A servo motor's pinion drives this wheel, which turns a smaller steel pinion pressed into its middle. Heights are from the gearbox floor.
- Motor pinion: 11 teeth, module 0.4, 20°, shift +0.4, on a centre distance of 14.4 mm, reaching up to 2.8. Ratio 61:11, backlash 0.1.
- Steel pinion: 13 teeth, module 0.4, shift +0.4, turned down to 5.5 mm across over its lowest 1.65 mm, from 0.55 to 2.2. It is hardened and has a 3 mm pin running inside. Its lower end runs on a brass bush, 5 mm across, whose top is at 0.5.
- Room: walls 13 mm from the axis on both sides; a 6.2 mm shaft 16.1 mm away; another wheel passing overhead at 2.85.
- Torque 0.13 N m at stall, speed about 2,200 rpm, greased.
- Volume: 20,000 a year.

The load is light: 0.13 N m at a 12.2 mm pitch radius is 11 N, or under 60 MPa at the tooth root on 1.6 mm of width. Brass bears that, runs quietly against the motor's pinion and cuts fast, so hardened steel would be wasted here.

The blank is turned, the hole broached and the 61 teeth hobbed. With a shift of -0.4 the wheel is 24.9 mm across, which leaves just over 0.5 mm to the side walls and to the shaft.

The hole repeats the steel pinion's 13 teeth, 0.03 mm tight. The teeth carry the torque, and the light press only keeps the wheel from creeping along. A plain round press on a 4.5 mm spigot, just under the pinion's roots, could hold too: at a friction of 0.1 the stall torque asks for 26 MPa, or about 0.003 mm of interference. But it would drive by friction alone, while the teeth go on driving if the press slackens.

At 1.6 mm the wheel is just shorter than the 1.65 mm spigot, so the pinion's end, not the wheel's face, runs on the bush below.

The part in CadQuery (millimetres):

```python
"""First wheel. Its lower face is at z = 0, which lies 0.6 above the gearbox floor.

WHEEL_1_Z is counted from the servo's underside, 36.8 below that floor.
"""

from math import acos, cos, pi, radians, sin, tan
import cadquery as cq

MESH_1 = (0.4, 11, 61, 0.1)
MESH_2 = (0.4, 13, 59, 0.1)
SHIFT, PINION_BACKLASH, PRESSURE_ANGLE = 0.4, 0.02, 20  # pinions are shifted out, wheels in; the wheels take the rest of the backlash
WHEEL_1_Z = (37.4, 39)
SPIGOT_1 = 5.5
WHEEL_PRESS = 0.03


def span(heights):
    return heights[1] - heights[0]


def pinion(mesh):
    return dict(module=mesh[0], count=mesh[1], shift=SHIFT, angle=PRESSURE_ANGLE, backlash=PINION_BACKLASH, root=0.3)


def wheel(mesh):
    return dict(module=mesh[0], count=mesh[2], shift=-SHIFT, angle=PRESSURE_ANGLE, backlash=mesh[3] - PINION_BACKLASH, root=0.3)


def tip_d(gear):
    return gear["module"] * (gear["count"] + 2 + 2 * gear["shift"])


def root_d(gear):
    return gear["module"] * (gear["count"] - 2.5 + 2 * gear["shift"])


def teeth(gear, outside=None, thinned=0.0):
    """Involute teeth with round roots, the first on +x."""
    module, count, angle = gear["module"], gear["count"], radians(gear["angle"])
    base, root, tip = module * count / 2 * cos(angle), root_d(gear) / 2, (outside or tip_d(gear)) / 2
    foot = max(base, root + gear["root"] * module)
    thickness = module * (pi / 2 + 2 * gear["shift"] * tan(angle)) - gear["backlash"] - thinned
    involute = lambda a: tan(a) - a
    half = lambda r: thickness / (module * count) + involute(angle) - involute(acos(min(base / r, 1)))
    at = lambda r, a: (r * cos(a), r * sin(a))
    radii, pitch = [foot + (tip - foot) * (k / 4) ** 1.5 for k in range(5)], 2 * pi / count
    outline = cq.Workplane("XY")
    for middle in (k * pitch for k in range(count)):
        outline = (
            outline.spline([at(r, middle - half(r)) for r in radii])
            .threePointArc(at(tip, middle), at(tip, middle + half(tip)))
            .spline([at(r, middle + half(r)) for r in reversed(radii)])
            .threePointArc(at(root, middle + pitch / 2), at(foot, middle + pitch - half(foot)))
        )
    return outline.close()


def socket(gear, spigot):
    """The toothed hole of a wheel, tight on its pinion's spigot."""
    return teeth(gear, spigot - WHEEL_PRESS, WHEEL_PRESS)


result = (
    teeth(wheel(MESH_1))
    .extrude(span(WHEEL_1_Z))
    .cut(socket(pinion(MESH_2), SPIGOT_1).extrude(span(WHEEL_1_Z)))
)
```
